The foot of a powered prosthesis rocks on this shaft, 25 degrees each way, millions of times. Measure from the middle of the foot bracket, along the ankle axis x.

- Foot bracket: 12 mm reamed bore from x -10 to +10. The shaft must turn with it, without play.
- Frame bushes, PTFE-lined: bore 15 from x -19.05 to -10.05, and bore 12 from +10.05 to +19.05.
- The shaft goes in last, from the -x side, through the larger bush, and must find its own depth.
- Angle sensor: a brass magnet cup, 7.9 mm across and 4 long, is glued into the +x end with its face flush at x = 19.05.

A step loads the shaft with 4.4 kN, shared by both bushes. It runs in a closed boot where damp may get in. We need 200 a year.

The linings want a hard, smooth journal that does not rust, so I turn the shaft from 420 stainless, harden it to 50 HRC and grind all three diameters in one holding.

The middle is 12.03 mm, a press fit in the bracket. The journals are 14.97 and 11.97 mm, 0.03 under their bushes. The larger journal doubles as a shoulder: it lands on the bracket's side and sets the depth. The small end slips 9 mm into the bracket's bore before the press begins, and has a 0.4 mm chamfer to lead it.

Beside the shoulder a relief, 1.1 mm long and 11.63 mm across, lets the wheel run out. It is also the weakest place in bending: the bore takes hold only at its inner end, 5.65 mm from the middle of the bush, and 2.2 kN there is 12.4 N m, or 80 MPa, which is low for this steel. An 8 mm hole, 4 deep, takes the magnet cup and leaves a 2 mm wall.

CAD program (build123d, mm):

```python
"""Ankle shaft. Its z is the ankle axis x, from the middle of the bracket. Pressed into the bracket from the -x side, until its larger journal lands as a shoulder."""

from build123d import *

PLAY = 0.03
PRESS = 0.03
LEAD_IN = 0.4
BRACKET_W = 20
SHAFT_D = 12
SHAFT_HEAD = 15
RELIEF = (0.2, 1.1)
LEG_HALF = 19.05
CUP_D = 8
CUP_L = 4
DOWN = (Align.CENTER, Align.CENTER, Align.MAX)

with BuildPart() as shaft:
    Cylinder((SHAFT_D - PLAY) / 2, 2 * LEG_HALF)
    Cylinder((SHAFT_D + PRESS) / 2, BRACKET_W)
    with Locations((0, 0, -BRACKET_W / 2)):
        Cylinder((SHAFT_HEAD - PLAY) / 2, LEG_HALF - BRACKET_W / 2, align=DOWN)
    ends = shaft.edges().filter_by(GeomType.CIRCLE).sort_by(Axis.Z)
    chamfer([ends[-1], *ends.group_by(SortBy.RADIUS)[-1]], LEAD_IN)
    with BuildSketch(Plane.XY.offset(-BRACKET_W / 2)):  # relief for the wheel
        Circle(SHAFT_D)
        Circle((SHAFT_D + PRESS) / 2 - RELIEF[0], mode=Mode.SUBTRACT)
    extrude(amount=RELIEF[1], mode=Mode.SUBTRACT)
    with Locations((0, 0, LEG_HALF)):
        Hole(CUP_D / 2, CUP_L)

result = shaft.part
```
